- Tool-free side cover of a blade server; closes the body for air and radio noise.
- Datum: x from the body's left face, y back from the front, z up from the underside. Outer face at x = 50.5.
- Chassis: roof top at z = 178, floor underside at z = 6, both 1.0 thick. Slots 4.2 wide at x = 43 have closed ends centred on y 90, 270 and 460 on top, 400 and 470 below. Each opens to the right 10 mm further back.
- A fixed front flange ends at y = 50. The chassis's rear face is at y = 514.6.
- A drive housing fills the side below z = 93.8 as far as y = 291, then below z = 17 as far as y = 380.
- A 20.5 mm push button comes through at y = 67, z = 114.
- Labels 62 x 27.5 at (85.5, 114) and up to 90 x 70 at (204, 135) must not stand proud: the next blade slides past.
- 50,000 a year, unpainted.

This cover slides, locks in slots and fits round a drive housing. I stamp it from 0.8 mm galvanised steel in a progressive die, show face up, so the burr stays inside.

Flanges wrap over the roof and under the floor. Five collars are drawn from them, 3.8 in diameter for the 4.2 slots. They are 1.0 high, the thickness of the chassis sheet, so they fill the slots without reaching the parts inside.

The outline steps round the drive housing with a 0.4 gap, opened to 2.9 at the front end. Along the bottom the side is joggled inward by one sheet thickness before it turns under.

Two fields are pressed 0.5 deep, 63 x 28 and 91 x 71 on their floors, so the labels lie below the surface. The button's hole is 21.0, which leaves 0.25 all round.

CAD program (FreeCAD, mm):

```python
"""Access panel."""

import FreeCAD as App
import Part
from FreeCAD import Vector

DEPTH = 517.6
WIDTH = 50.5
NOSE = -3
REAR = NOSE + DEPTH
FLOOR = 6
ROOF = 178
THIN = 0.8
COLLAR = 1.0  # height of a guide collar
UP = Vector(0, 0, 1)
PANEL_Y = 50.3
SKIRT_END = 502
SEAM_Y, SEAM_Z, STRIP_Y, STRIP_Z, SEAM = 291, 93.8, 380, 17, 0.4  # outline of the drive cage in the side
CREASE, HEM = 9.6, 38.5  # the joggle along the bottom; inner edge of the flanges
FIELDS, SINK = [((85.5, 114), 63, 28), ((204, 135), 91, 71)], 0.5  # sunk label fields: middle, length, height
BUTTON_AT, BUTTON_D = (67, 114), 20.5
PIN_X, TOP_PINS, BOTTOM_PINS = 43, (90, 270, 460), (400, 470)  # guide collars

XZ = App.Rotation(Vector(1, 0, 0), 90)  # u along x, v along z, depth along -y
YZ = App.Rotation(Vector(1, 1, 1), 120)  # u along y, v along z, depth along x


def prism(plane, outline, depth):
    """A prism from corners (u, v) or (u, v, radius)."""
    points = [Vector(p[0], p[1], 0) for p in outline]
    body = Part.Face(Part.makePolygon(points + points[:1])).extrude(UP * depth)
    for u, v, r in (p for p in outline if len(p) > 2 and p[2]):
        middle = Vector(u, v, depth / 2)
        edge = min(body.Edges, key=lambda e: e.CenterOfMass.distanceToPoint(middle))
        body = body.makeFillet(r, [edge])
    body.Placement = plane
    return body


def folded(plane, path, t, depth, r=1):
    """Sheet along a middle line, with an inner radius of r thicknesses at each corner."""
    points = [Vector(u, v, 0) for u, v in path]
    ways = [(q - p).normalize() for p, q in zip(points, points[1:])]
    skins = {1: [], -1: []}
    for i, point in enumerate(points):
        before, after = ways[max(i - 1, 0)], ways[min(i, len(ways) - 1)]
        mitre = UP.cross(before + after) * (1 / (1 + before.dot(after)))
        turn = before.cross(after).z
        for hand, skin in skins.items():
            corner = point + mitre * (hand * t / 2)
            if i in (0, len(points) - 1):
                radius = 0
            else:
                radius = r * t if turn * hand > 0 else (r + 1) * t
            skin.append((corner.x, corner.y, radius))
    return prism(plane, skins[1] + skins[-1][::-1], depth)


def collars(body, z, points, t, way):
    """Extruded holes of 3 mm, standing on the level z."""
    pins = [Part.makeCylinder((3 + t) / 2, COLLAR, Vector(u, v, z), UP * way) for u, v in points]
    holes = [Part.makeCylinder(3 / 2, t + COLLAR, Vector(u, v, z - way * t), UP * way) for u, v in points]
    return body.fuse(pins).cut(holes)


def emboss(body, middle, length, height, r):
    """A sunk flat field with walls at 45 degrees."""
    form = Part.makeBox(
        THIN,
        length + 2 * SINK,
        height + 2 * SINK,
        Vector(WIDTH - THIN - SINK, middle[0] - length / 2 - SINK, middle[1] - height / 2 - SINK),
    )
    form = form.makeFillet(r + SINK, [e for e in form.Edges if abs(e.tangentAt(e.FirstParameter).x) > 0.9])
    bottom = min(form.Faces, key=lambda f: f.CenterOfMass.x)
    form = form.makeChamfer(SINK, bottom.Edges)
    return body.fuse(form).cut(form.translated(Vector(THIN, 0, 0)))


def skirt():
    """Middle line of the joggle and flange that wrap under the chassis."""
    x, z = WIDTH - THIN / 2, FLOOR - THIN / 2
    return [(x, CREASE), (x - THIN, CREASE - 1.4), (x - THIN, z), (HEM, z)]


x, top = WIDTH - THIN / 2, ROOF + 0.1 + THIN / 2
y, z = SEAM_Y + SEAM, SEAM_Z + SEAM

panel = folded(
    App.Placement(Vector(0, SKIRT_END, 0), XZ),
    [(HEM, top), (x - 2.2, top), (x, top - 2.2), *skirt()],
    THIN,
    SKIRT_END - PANEL_Y,
)
panel = panel.fuse(
    Part.makeBox(
        THIN,
        REAR - SKIRT_END,
        top - 3.6 - (CREASE + 1.2),
        Vector(WIDTH - THIN, SKIRT_END, CREASE + 1.2),
    )
).removeSplitter()
panel = panel.cut(
    prism(
        App.Placement(Vector(HEM - 1, 0, 0), YZ),
        [
            (0, 0),
            (STRIP_Y + SEAM, 0),
            (STRIP_Y + SEAM, STRIP_Z + SEAM),
            (y, STRIP_Z + SEAM, 6),
            (y, z),
            (72, z, 2),
            (66, z + 2.5, 2),
            (0, z + 2.5),
        ],
        20,
    )
)
for middle, length, height in FIELDS:
    panel = emboss(panel, middle, length, height, 2)
panel = panel.cut(
    Part.makeCylinder((BUTTON_D + 0.5) / 2, 3, Vector(WIDTH, *BUTTON_AT), Vector(-1, 0, 0))
)
panel = collars(panel, top - THIN / 2, [(PIN_X, v) for v in TOP_PINS], THIN, -1)
panel = collars(panel, FLOOR, [(PIN_X, v) for v in BOTTOM_PINS], THIN, 1)

result = panel.removeSplitter()
Part.show(result)
```
